Under the leaning pump wall of a drink machine's head there is a low gap to close. Inside the head, the floor forms a drip pan with drains, and this piece is the pan's front edge. It must hold back a leak while letting eight outlet hoses out.

Take the floor's top and the head's centre line as datum. The head's ends have their inner faces at ±152.5 mm. The wall above is 6 mm thick and leans back 12°; its front lower edge is 9 mm above the floor, flush with the front of your piece. The hoses are 4 mm across, lie side by side at 4.4 mm pitch about the centre line, and run forward with their centres 5 mm above the floor.

It sees spilled drinks but no load beyond the hoses. One piece is required.

Closing a gap of this height takes a strip 305 x 8.3 mm, laser-cut from 3 mm birch plywood like any flat panel, and varnished because a leak will stand against it. It is glued to floor and ends.

The wall's lean sets the height. Over the strip's 3 mm thickness the wall's underside dips 3 x tan 12° = 0.6 mm, to 8.4 mm above the floor, so a strip of the full 9 mm would foul it.

The hoses leave through one recess, 35.7 mm wide. Eight of them span 34.8 mm, which leaves about 0.45 mm at each side. The recess ends 3 mm above the floor, exactly under the hoses, so they rest on it and the remaining sill still holds a leak back towards the drains.

The model, in CadQuery:

```python
"""Lower strip, drawn upright in XY: the head's centre line is at x = 21, the floor's top at y = 212 and the strip's front face at z = 3."""

import cadquery as cq

T = 3
LOOSE = 0.5  # the recess is this much wider than eight hose pitches
MID = 21  # the head's centre line
HEAD_W, HEAD_FRONT, HEAD_UNDER = 311, 111.5, 209
HEAD_FLOOR = HEAD_UNDER + T
PANEL_FOOT = (HEAD_FRONT, 221)
STRIP_TOP = PANEL_FOOT[1] - 0.7
PUMP_PITCH, ROW_SHIFT = 65, 28
LOWER_ROW, UPPER_ROW = 27, 80.5  # up the panel
SEATS = [(MID + s * ROW_SHIFT / 2 + (k - 1.5) * PUMP_PITCH, row) for s, row in ((1, UPPER_ROW), (-1, LOWER_ROW)) for k in range(4)]
HOSE_D = 4
LINE_BEND = 8
NOZZLE_PITCH = 4.4
OUTLET_LEVEL = HEAD_UNDER + LINE_BEND

strip = (
    cq.Workplane("XY")
    .moveTo(MID, (HEAD_FLOOR + STRIP_TOP) / 2)
    .rect(HEAD_W - 2 * T, STRIP_TOP - HEAD_FLOOR)
    .extrude(T)
)

# the outlet lines come out over this sill
recess = (
    cq.Workplane("XY")
    .moveTo(MID, STRIP_TOP)
    .rect(len(SEATS) * NOZZLE_PITCH + LOOSE, 2 * (STRIP_TOP - OUTLET_LEVEL) + HOSE_D)
    .extrude(T)
)

result = strip.cut(recess)
```
